In a 460 V servo motor, each of the twelve stator slots needs insulation between its windings and the steel core, 120,000 pieces a year. The core is 76 mm long. A slot lies between two teeth 5.8 mm wide set at 30 degrees; measured along a tooth from the motor's axis, its floor is at 35.25 mm and the root of the tooth's shoe at 21.8 mm. The mouth is 2.4 mm wide between the shoes' tips, which lie 20.6 mm from the axis, measured along the slot's middle. The slot's corners are rounded to 0.6 mm at the shoes' roots and the teeth's feet, and to 2 mm at the middle of the floor. Moulded caps on the core's ends have a ledge 2.9 mm from the steel, above the slot's edge. Wire is wound straight onto the insulation, which may take up 0.25 mm on each wall, and the winding may run at 140 °C. Guides on the caps and a wedge in the slot keep the wire at least 23.2 mm from the axis, measured along the tooth. Bare steel must be at least 3 mm from the wire along any surface.

The heat rules out common films, and every tenth of thickness costs copper. I use 0.2 mm PPSU film, cut flat by laser and folded hot over a form of the slot.

One piece covers the floor, both flanks and the backs of both tooth shoes. It stops 0.25 mm short of the mouth, so the winding needle does not catch it. From the first wire to the steel there, the way is 1.3 mm down the flank, 1.7 mm along the shoe's back and 0.2 mm over the film's edge, 3.2 mm in all. It is drawn 0.05 mm clear of the steel, which lets it slide in from the end of a slightly uneven stack, and its spring then holds it against the walls.

At 81.75 mm long, cut to within 0.05 mm, it stands at least 2.8 mm out at each end. Over its edge, the way from wire to steel is at least 2.8 mm plus the film's own 0.2 mm, 3 mm in all. The caps' ledges are 81.8 mm apart and hold it lengthwise, so it needs no folded cuffs. Its length allows for its sliding against one ledge: a film of 81.6 mm would then stand only 2.7 mm out at the other end, and the way there would be 2.7 + 0.2 = 2.9 mm, 0.1 mm too short.

CAD program (CadQuery, mm):

```python
"""Slot liner."""

from math import atan2, cos, degrees, radians, sin, tan
import cadquery as cq

TEETH = 12
STACK_L = 76
HALF_PITCH = 180 / TEETH
TOOTH_W = 5.8
SHOE_ROOT = 21.8
SHOE_TIP = 20.6
SLOT_FLOOR = 35.25
SLOT_MOUTH = 2.4
SLOT_R, FLOOR_R = 0.6, 2
LINER_T, LINER_PLAY, LINER_OVER, LINER_SHORT = 0.2, 0.05, 2.875, 0.25  # the film, its play in the stack, its overhang at each end, and how far it stops short of the slot's mouth
LINER_ROOM, LINER_L = LINER_T + LINER_PLAY, STACK_L + 2 * LINER_OVER  # cut to within 0.05: against one cap's ledge, it still stands 2.8 out at the other end


def turned_by(x, y, angle):
    return x * cos(radians(angle)) - y * sin(radians(angle)), x * sin(radians(angle)) + y * cos(radians(angle))


def outline(corners):
    """A sketch through corners (x, y), or (x, y, radius) where they are rounded."""
    points = [corner[:2] for corner in corners]
    flat = cq.Sketch().polygon(points + points[:1])
    for x, y, *radius in corners:
        if radius:
            flat = flat.reset().vertices(cq.selectors.NearestToPointSelector((x, y, 0))).fillet(radius[0])
    return flat.reset()


def both_sides(side):
    """Corners of an outline that is symmetric about the x axis, from those of its upper half; the last lies on the axis."""
    return side + [(x, -y, *radius) for x, y, *radius in reversed(side[:-1])]


def on_flank(along, inset=0):
    """A point of the slot about +x: so far along the tooth, and inset from its flank."""
    return turned_by(along, -TOOTH_W / 2 - inset, HALF_PITCH)


def slot_middle(along):
    return along / cos(radians(HALF_PITCH)), 0


SHOE_SLOPE = degrees(atan2(on_flank(SHOE_ROOT)[1] - SLOT_MOUTH / 2, on_flank(SHOE_ROOT)[0] - SHOE_TIP))


def slot_wall(inset=0, short=0):
    """Half the slot's wall, inset: from short of the shoe's tip, by the shoe's root and the tooth's foot, to the middle of the floor."""
    x, y = turned_by(short, -inset, SHOE_SLOPE)
    root = SHOE_ROOT + inset * tan(radians(SHOE_SLOPE - HALF_PITCH) / 2)
    return [(SHOE_TIP + x, SLOT_MOUTH / 2 + y), (*on_flank(root, inset), SLOT_R - inset), (*on_flank(SLOT_FLOOR - inset, inset), SLOT_R - inset),
            (*slot_middle(SLOT_FLOOR - inset), FLOOR_R - inset)]


outer, inner = [both_sides(slot_wall(inset, LINER_SHORT)) for inset in (LINER_PLAY, LINER_ROOM)]
liner = cq.Workplane("XY").placeSketch(outline(outer + inner[::-1])).extrude(LINER_L)

result = liner
```
